Please design a five-inch (127 mm) drone propeller that turns anticlockwise, seen from above.

Duty: about 10 N of lift for no more than 0.1 N·m, at about 26,000 rpm. It meets grass and ground regularly, so treat it as a consumable that should bend before it shatters.

Interfaces, from the seat on the motor's cap, in mm:
- The seat is flat, 20 across.
- A 5 mm stud stands 13.7 high; its M5 thread starts at 4.5.
- The lock nut is 7 high with an 11.8 flange, and its locking ring is in the top 2.

Surroundings: a post stands 66 from the axis, a fixed plate overhangs part of the disc 22 above the seat, and the motor's arm lies 18 below.

Each craft uses two of this hand: 1,000 a year before spares.

Tough, cheap and repeatable points to injection-moulded polycarbonate. Three blades should give the lift within the 127 mm disc, which a thrust test must confirm. They pass the post by 2.5 mm.

The hub is 13 mm across, wider than the nut's flange. It is 7 mm high, so the nut sits fully on thread and the stud still reaches the locking ring. The bore is 5.05 mm, reamed after moulding. The hub's side has 1° of draft, widest at the seat. That frees the upper half of the mould only: under the blades, where the lower half shapes the hub, it would be an undercut of up to 0.09 mm. There the hub's side narrows toward the seat by 1° instead, from at most 13.4 mm across to 13.2 mm.

The chord grows to 18 mm at 22 mm radius and narrows to the tip. The blade angle falls from about 23° beside the hub to 14° at 52 mm, as the air meets the tip faster. Thickness runs from 2.5 mm beside the hub to 1.1 mm. At 173 m/s tip speed the pull at the root is at most 1200 × 173² / 2 = 18 MPa. Lift adds about as much in bending, against a yield near 60 MPa. Sharp corners between the blades and the hub could double the 36 MPa to 72 MPa, past yield, and polycarbonate cracks at a sharp corner where it would otherwise bend. So each blade's root has a 1 mm radius above and below, running out into the hub's rounded top edge where there is less room. It shrinks to 0.2 mm at the blade's thin edges, where lift bends the blade least. That brings the peak down to about 1.5 × 36 = 54 MPa.

The trailing edge is 0.5 mm thick so that it fills.

The part in build123d (millimetres):

```python
"""Propeller CCW."""

import math
from build123d import *

BLADES, HUB_D, HUB_H, HUB_BORE, HUB_R, DRAFT = 3, 13, 7, 5.05, 0.5, 1
NOSE_LAND, TAIL_LAND = 0.3, 0.5  # the mould parts on the round nose and on the trailing edge, which would not fill if thinner
AEROFOIL = [(0, 0), (0.015, 0.32), (0.06, 0.64), (0.15, 0.88), (0.3, 1), (0.6, 0.93), (0.85, 0.63), (1, 0)]  # share of the chord, share of the thickness
BLADE = [  # along the blade; leading edge, trailing edge; their heights; thickness
    (3.5, 4.2, -4.2, 5.2, 1.5, 3.4), (8, 5.2, -5.8, 5.9, 1.2, 2.5), (14, 7.0, -8.8, 6.3, 0.9, 2.0), (22, 7.8, -9.6, 6.5, 0.8, 1.7),
    (32, 7.7, -9.1, 6.5, 1.1, 1.6), (43, 6.9, -7.7, 6.3, 2.0, 1.4), (52, 5.2, -6.8, 5.7, 2.8, 1.3), (58, 2.4, -6.4, 5.1, 3.2, 1.3),
    (61.5, -1.2, -6.3, 4.3, 3.3, 1.2), (63.2, -4.6, -6.2, 3.6, 3.3, 1.1)]
CAMBER = 0.035
ROOT = [  # round the hub, from trailing to leading edge; angle, heights of the blade's underside and top, radius below and above
    (-45, 1.25, 1.55, 0.2), (-38, 1.12, 2.12, 0.6), (-30, 1.2, 2.98, 1), (-20, 1.72, 3.84, 1), (-10, 2.26, 4.6, 1), (0, 2.82, 5.25, 1),
    (10, 3.33, 5.78, 1), (20, 3.82, 6.22, 1), (30, 4.4, 6.42, 1), (37, 4.9, 6.2, 0.6), (44, 5.35, 5.55, 0.2)]
ROOT_LAP = 0.05  # the root covers the hub's side by this much below the blade, and sinks into it above
UP = (Align.CENTER, Align.CENTER, Align.MIN)


def camber_line(row, hand, share):
    """The point of a blade section's middle line at that share of its chord."""
    along, lead, trail, lead_z, trail_z, _ = row
    return Vector(along, hand * (lead + (trail - lead) * share), lead_z + (trail_z - lead_z) * share + 4 * CAMBER * (lead - trail) * share * (1 - share))


def aerofoil(row, hand):
    land = lambda share: NOSE_LAND if share < 0.5 else TAIL_LAND
    halves = [(share, Vector(0, 0, (land(share) + (row[-1] - land(share)) * fullness) / 2)) for share, fullness in AEROFOIL]
    upper, lower = ([camber_line(row, hand, share) + half * side for share, half in halves] for side in (1, -1))
    with BuildLine() as line:
        Spline(*upper)
        Line(upper[-1], lower[-1])
        Spline(*reversed(lower))
        Line(lower[0], upper[0])
    return Face(line.wire())


def make_blade(hand):
    with BuildPart() as blade:
        loft([aerofoil(row, hand) for row in BLADE])
    return blade.part


def root_slice(row, hand):
    """A blade's root, cut through the hub's axis. Below it the hub's side narrows toward the seat, to free the lower half of the mould."""
    angle, low, high, r = row
    taper, bend = math.tan(math.radians(DRAFT)), r * (1 - math.sqrt(0.5))
    seat = (HUB_D + HUB_H * taper) / 2
    under, over = seat + ROOT_LAP + (low - r) * taper, seat - ROOT_LAP - (high + r) * taper
    at = lambda out, z: (out * math.cos(math.radians(angle)), hand * out * math.sin(math.radians(angle)), z)
    with BuildLine() as line:
        Polyline(at(over, high + r), at(HUB_D / 3, high + r), at(HUB_D / 3, -1), at(seat + ROOT_LAP - taper, -1), at(under, low - r))
        ThreePointArc(at(under, low - r), at(under + bend, low - bend), at(under + r, low))
        Line(at(under + r, low), at(over + r, high))
        ThreePointArc(at(over + r, high), at(over + bend, high + bend), at(over, high + r))
    return Face(line.wire())


def make_root(hand):
    """Ends at the seat, and just below the nut."""
    with BuildPart() as root:
        loft([root_slice(row, hand) for row in ROOT])
        Cylinder(HUB_D, HUB_H - 0.05, align=UP, mode=Mode.INTERSECT)
    return root.part


hand = 1

lean = HUB_H * math.tan(math.radians(DRAFT)) / 2
with BuildPart() as propeller:
    Cone(HUB_D / 2 + lean, HUB_D / 2 - lean, HUB_H, align=UP)
    fillet(propeller.edges().group_by(Axis.Z)[-1], HUB_R)
    with PolarLocations(0, BLADES):
        add(make_blade(hand))
        add(make_root(hand))
    Hole(HUB_BORE / 2)

result = propeller.part
```
